- Closes the lower end of an upright spindle housing against workshop dust and keeps the bearing's grease in. Friction would disturb the machine's force reading, so nothing may rub.
- Datum: the housing's lower end face, levels upward.
- Housing: bore 95 from 0 to 10, then 90. A 7 mm hole in its wall at level 14 leads spent grease to a catcher.
- Through the middle turns a spacer 70 across, from −6 to 16, with grease grooves, at up to 2500 r/min.
- The bearing's inner ring turns directly above, from level 16.
- Each greasing brings 12 ml into the bearing.
- No outside load; it must stay put under vibration.
- Wanted: 60 a year, one per machine.

A lip seal would rub, so a narrow gap does the sealing. The bore is 70.6, which leaves 0.3 round the spacer, and grease in the spacer's grooves fills the way in.

The rim is 10 high and fills the housing's wider bore up to the step, which stops it at the right depth. At 95.06 it is a press fit and needs no screws.

A plain disc would let the spent grease run straight into the gap. So a collar rises round the spacer to level 15, 1 below the turning bearing ring. Between collar and housing lies a trough nearly 8 wide, and the drain hole opens just above its floor. The collar's wall is 2, as it only holds back grease, with a 3 mm slope at its root.

Mild steel is enough. The ring is turned from tube, which wastes less than solid bar.

CAD program (CadQuery, mm):

```python
"""Labyrinth ring."""

import cadquery as cq

BASE_Z = 50  # height of the levelling feet
BASE_H = 150
DECK_Z = BASE_Z + BASE_H
TOP_Z = DECK_Z + 660
DIAL_Z = TOP_Z + 5
FLANGE_T = 15
HOUSING_H = 290
HOUSING_TOP = DIAL_Z - FLANGE_T - 7
HOUSING_Z = HOUSING_TOP - HOUSING_H
BEARING_T = 23
LOWER_MOUTH = 95
MOUTH_H = 10
GAP, END_GAP = 0.3, 1  # of the labyrinths, across and along the axis
ABUTMENT_D = 70
LOWER_CUP_Z = HOUSING_Z + 39
BAFFLE_WALL = 2
RING_OVER = 0.06


def turned(profile):
    """Revolves an outline of (radius, z) about z."""
    return cq.Workplane("XZ").polyline(profile).close().revolve(360, (0, 0), (0, 1))


shaft = ABUTMENT_D
seat = LOWER_MOUTH
rim = MOUTH_H
height = LOWER_CUP_Z - BEARING_T - END_GAP - HOUSING_Z

bore, r = shaft / 2 + GAP, (seat + RING_OVER) / 2
ring = turned(
    [
        (bore, 0),
        (r - 1, 0),
        (r, 1),
        (r, rim - 1),
        (r - 1, rim),
        (bore + BAFFLE_WALL + 3, rim),
        (bore + BAFFLE_WALL, rim + 3),
        (bore + BAFFLE_WALL, height),
        (bore, height),
    ]
)

result = ring
```
